Between the twisting joint in a robot's upper arm and the elbow's link, this part passes on 130 Nm of twist, 200 at short peaks, and about 150 Nm of bending. The joint's output is 54 mm across and stands 2.5 mm proud of its housing, with six M6 threads on a 42 mm circle from 30° on and a 4 mm dowel at 180° on it; 37 mm from that face lies the floor of the link's recess, 94 mm across and 2 deep, whose flange has holes for M5 screws on an 84 mm circle at 0, 35, 135, 180, 225 and 325° that reach 9 mm past it. Cable plugs of up to 16 x 8.2 mm are drawn through the middle one by one, and 200 are needed a year.

The two bolt circles differ and both sets of screws must be reachable, so the part is a cup. It is bolted to the joint from inside first, then the link closes it. It is turned from 6061-T6 bar, which keeps both centring diameters true to one axis, then drilled, tapped and reamed.

The outside is 93.96 mm for the link's recess, and a 2 mm recess takes the joint's output. The 70 mm bore clears the inner screws' heads and leaves a 12 mm wall for the M5 threads. A 20 mm hole passes the plugs, whose diagonal is 18.

The floor is 8 mm thick. Bending loads the worst inner screw with 2 x 150 / (6 x 0.021) = 2.4 kN, well under its preload. With 12 kN in each screw, friction holds 6 x 12 kN x 0.15 x 0.021 m = 227 Nm, above the 200 Nm peak. The dowel's hole is 4.05 mm, so that the recess alone centres.

CAD program (CadQuery, mm):

```python
"""Elbow adapter. A cup between the upper arm's twisting joint and the elbow's link.

z = 0 is the floor of the link's recess; z runs toward the joint, whose output face lies at z = 37."""

import math
import cadquery as cq

CLEARANCE = {2.5: 2.9, 3: 3.4, 4: 4.5, 5: 5.5, 6: 6.6, 8: 9}
SLIP = 0.04
LEAD_IN = 0.4
TAP_DEPTH = 12
PILOT = 2
DOWEL_HOLE = 4.05  # reamed; it takes an output's dowel, and leaves the centring to the recess
UPPER_ARM = 380
J3_AT = 250
OUTPUT_ANGLES = range(30, 360, 60)

S25 = dict(output=54, out=(6, 42))
UPPER_TUBE = dict(pilot=94, screws=(5, 84, (0, 35, 135, 180, 225, 325)))
KNUCKLE_BORE = 20
ELBOW = dict(face=93)


def polar(d, angles):
    return [(d / 2 * math.cos(math.radians(a)), d / 2 * math.sin(math.radians(a))) for a in angles]


def rods(points, d, start, end):
    return cq.Workplane("XY").workplane(offset=start).pushPoints(points).circle(d / 2).extrude(end - start)


ADAPTER_LENGTH, ADAPTER_FLOOR, ADAPTER_BORE = UPPER_ARM - J3_AT - ELBOW["face"], 8, 70

outer, floor = (UPPER_TUBE["pilot"] - SLIP) / 2, ADAPTER_LENGTH - ADAPTER_FLOOR
recess = S25["output"] / 2
thread, circle, angles = UPPER_TUBE["screws"]
output_thread, output_circle = S25["out"]

adapter = (
    cq.Workplane("XZ")
    .polyline([(ADAPTER_BORE / 2, 0), (outer, 0), (outer, ADAPTER_LENGTH + PILOT), (recess, ADAPTER_LENGTH + PILOT),
               (recess, ADAPTER_LENGTH), (KNUCKLE_BORE / 2, ADAPTER_LENGTH), (KNUCKLE_BORE / 2, floor), (ADAPTER_BORE / 2, floor)])
    .close()
    .revolve(360, (0, 0, 0), (0, 1, 0))
    .faces("<Z or >Z").edges().chamfer(LEAD_IN)
    .cut(rods(polar(circle, angles), thread, 0, TAP_DEPTH))
    .cut(rods(polar(output_circle, OUTPUT_ANGLES), CLEARANCE[output_thread], floor, ADAPTER_LENGTH))
    .cut(rods(polar(output_circle, [180]), DOWEL_HOLE, floor, ADAPTER_LENGTH))
)

result = adapter
```
